The pad of a label applicator travels 180 mm on two parallel rods that move with it.

- Front end, the datum: a 10.2 mm seat, 3 mm deep, in the pad carrier, with a 5.5 mm hole through it for a screw from the front.
- Bearings: two ball bushes for 10 mm shafts. With the pad home, the rear one ends 118.5 mm behind the datum.
- The rod must stay in both bushes over the whole stroke, and be no longer than 390 mm.
- Worst load on one rod: a bending moment of 5.5 N m at the carrier, with the pad fully out.
- 600 mm/s, 60 cycles a minute, no cover against dust.
- 400 rods a year.

Balls run straight on this surface, so it has to be hard, round and 10 h6. Ground, chromed shafting comes that way, and the only work left is to cut it, face both ends in a collet and chamfer them 0.5 mm so that they enter the bushes without hurting the seals.

The front end gets an M5 thread, 12 mm deep, in the shaft's soft core. The screw draws the end face against the carrier's seat. The worst moment gives 60 MPa where the thread weakens the rod, and asks about 3.6 kN from the screw to keep the joint shut, which an M5 can give.

Fully out, the rear bush ends 118.5 + 180 = 298.5 mm behind the front end. The rod is 342 mm long, so 43.5 mm still stands out behind the bush.

The model, in build123d:

```python
"""Guide rod. Hardened shafting, 10 h6. Origin at the pad's end."""

from build123d import *

PITCH = {3: 0.5, 4: 0.7, 5: 0.8, 6: 1.0}
RUN_OUT = 3  # pitches of tap drill under a blind thread
LEAD = 0.5
ROD_D = 10
ROD_L = 342
ROD_THREAD = 12
UP = (Align.CENTER, Align.CENTER, Align.MIN)
DOWN = (Align.CENTER, Align.CENTER, Align.MAX)
TO_FLOOR = (180, 0, 0)


def hole(d, depth, lead=0):
    Cylinder(d / 2, depth, align=DOWN, mode=Mode.SUBTRACT)
    if lead:
        countersink(d, d + 2 * lead)


def countersink(d, mouth):
    Cone(d / 2, mouth / 2, (mouth - d) / 2, align=DOWN, mode=Mode.SUBTRACT)


def tap_drill(m):
    return round(m - PITCH[m], 2)


def drill_depth(m, thread):
    return thread + RUN_OUT * PITCH[m]


def tapped(m, thread, drilled=None):
    hole(m, thread)
    hole(tap_drill(m), drilled or drill_depth(m, thread))


def on(turn, *points):
    """Locations at the points, on a face that looks the way of turn."""
    return Locations(*[Location(point, turn) for point in points])


with BuildPart() as rod:
    Cylinder(ROD_D / 2, ROD_L, align=UP)
    chamfer(rod.edges().filter_by(GeomType.CIRCLE), LEAD)
    with on(TO_FLOOR, (0, 0, 0)):
        tapped(5, ROD_THREAD)

result = rod.part
```
